- Two of these, clamped back to back on a rod, make one piston of an air cylinder with a 40 mm bore. 12,000 a year.
- Datum: the plane where the two meet.
- Rod: 7.97 mm seat. Shoulders at least 11.35 mm across clamp the pair, 3.2 mm from the datum on each side, with up to 6.2 kN.
- O-ring on the rod: 7.8 x 1 mm, one in each half.
- Ring magnet astride the datum: 36 mm outside, 24 mm inside, 2 mm thick. It is brittle and must carry no load.
- Guide ring astride the datum: 3.6 mm wide, on a 37.8 mm seat, with a 2 mm inner rib 36.5 mm across inside.
- Lip seal: for a groove 34 mm across and 2.5 mm wide, open toward the chamber.
- Cushion: 28 mm across with a 28.8 mm bead, 0.8 mm high, at its back; it must snap in.
- 10 bar on one side.

The magnet must not be squeezed, so the halves meet on hubs 1.05 mm high. Together they leave 2.1 mm for the 2 mm ring. The hub is 23.85 mm across and centres it.

Outside the hub come a 37.8 mm land for the guide ring and then the seal groove. The rim in front of the groove is only 36.5 mm across, so the seal stretches over it and air reaches the lips. The outer face has a dish, 28 mm across and 2 mm deep, undercut to 29 mm at its floor for the cushion's bead. That leaves the 3.2 mm web the rods clamp. A small gland at the datum face takes the O-ring.

The rod end bears on about 43 mm2, so 6.2 kN makes 145 MPa. Aluminium 6061-T6 yields at about 275 MPa and keeps the moving mass low.

The half is turned from bar in one chucking, parted off and faced at the back. Being alike, all halves share one set-up.

CAD program (FreeCAD, mm):

```python
"""Piston half."""

import FreeCAD as App
import Part
from FreeCAD import Vector

EDGE = 0.3
FINE_EDGE = 0.2
HALF_L, PISTON_D, RIM_D, RIM_W = 5.2, 37.8, 36.5, 0.8
CUP_GROOVE_D, CUP_GROOVE_W = 34, 2.5
HUB_D = 24
HUB_L = 1.05
HUB_PLAY = 0.15
DISH_D, DISH_DEPTH, BEAD_D, BEAD_W = 28, 2, 29, 0.9
STUB_GLAND_D = 9.6
STUB_GLAND_W = 1.2
STUB_D = 8


def turned(points):
    """Revolves an outline of (diameter, z) points about z."""
    outline = [Vector(d / 2, 0, z) for d, z in points]
    face = Part.Face(Part.makePolygon(outline + outline[:1]))
    return face.revolve(Vector(0, 0, 0), Vector(0, 0, 1), 360)


hub, cup, floor = HUB_D - HUB_PLAY, HALF_L - RIM_W - CUP_GROOVE_W, HALF_L - DISH_DEPTH
half = turned([
    (STUB_GLAND_D + 2 * FINE_EDGE, 0), (hub, 0), (hub, HUB_L), (PISTON_D, HUB_L), (PISTON_D, cup), (CUP_GROOVE_D, cup),
    (CUP_GROOVE_D, HALF_L - RIM_W), (RIM_D, HALF_L - RIM_W), (RIM_D, HALF_L - EDGE), (RIM_D - 2 * EDGE, HALF_L),
    (DISH_D + 2 * EDGE, HALF_L), (DISH_D, HALF_L - EDGE), (DISH_D, floor + BEAD_W), (BEAD_D, floor + BEAD_W),
    (BEAD_D, floor), (STUB_D + 2 * EDGE, floor), (STUB_D, floor - EDGE), (STUB_D, STUB_GLAND_W),
    (STUB_GLAND_D, STUB_GLAND_W), (STUB_GLAND_D, FINE_EDGE),
])

result = half
Part.show(result)
```
